Where a lifting cylinder's links meet an arm, a cross-boss must house the pivot's bearings. The arm is an 80 mm square steel tube with a 4 mm wall, and the boss passes through it at right angles, centred on it. Two bearings, 20 × 42 × 16 mm, run on one 20 mm pin, and the links' inner faces stand 120 mm apart. The pin pushes up with as much as 10 kN while the arm rocks through 52°. Make 600 a year.

The two bearings should stand as far apart as the links allow, so that the arm can't rock on its pin. A length of 114 mm leaves 3 mm of running gap at each end and puts the bearing centres 98 mm apart.

Thick S355 tube, turned to 55 mm, welds straight into the arm. It stands 17 mm out of the tube on each side. The 16 mm seats therefore begin 1 mm outside the tube's faces, and the arm's walls don't lie over them. Welding still pulls the boss out of true, so the seats are bored afterwards, 0.015 mm under the bearing's size for a light press fit.

Between the seats the bore drops by 6 mm to 36 mm, which gives each outer ring a 3 mm shoulder. The wall is 6.5 mm at the seats and 9.5 mm in the middle.

CAD program (FreeCAD, mm):

```python
"""Link boss."""

import FreeCAD as App
import Part
from FreeCAD import Vector

seat_grip = 0.015
link_boss_d = 55
link_boss_l = 114
link_bearing = (20, 42, 16)


def stepped(steps, edge):
    """Corners (r, z) of steps (d, length) or cones (d, d, length) from z = 0, with both ends chamfered."""
    points, z = [], 0
    for *ds, length in steps:
        points += [p for p in ((ds[0] / 2, z), (ds[-1] / 2, z + length)) if p not in points]
        z += length
    if edge and len(steps[0]) == 2 and steps[0][0]:
        points[:1] = [(points[0][0] - edge, 0), (points[0][0], abs(edge))]
    if edge and len(steps[-1]) == 2 and steps[-1][0]:
        points[-1:] = [(points[-1][0], z - abs(edge)), (points[-1][0] - edge, z)]
    return points


def turned(outside, inside=None, edge=0.5, z=0):
    """Revolves stepped outside and inside diameters about z."""
    inside = inside or [(0, sum(step[-1] for step in outside))]
    points = [Vector(r, 0, z + h) for r, h in stepped(outside, edge) + stepped(inside, -edge)[::-1]]
    half = Part.Face(Part.makePolygon(points + points[:1]))
    return half.revolve(Vector(0, 0, 0), Vector(0, 0, 1), 360)


def seat_of(bearing, grip=seat_grip):
    return bearing[1] - grip, bearing[2]


d = link_boss_d
length = link_boss_l
bearing = link_bearing

seat, width = seat_of(bearing)
result = turned([(d, length)], [(seat, width), (seat - 6, length - 2 * width), (seat, width)], 1, -length / 2)
Part.show(result)
```
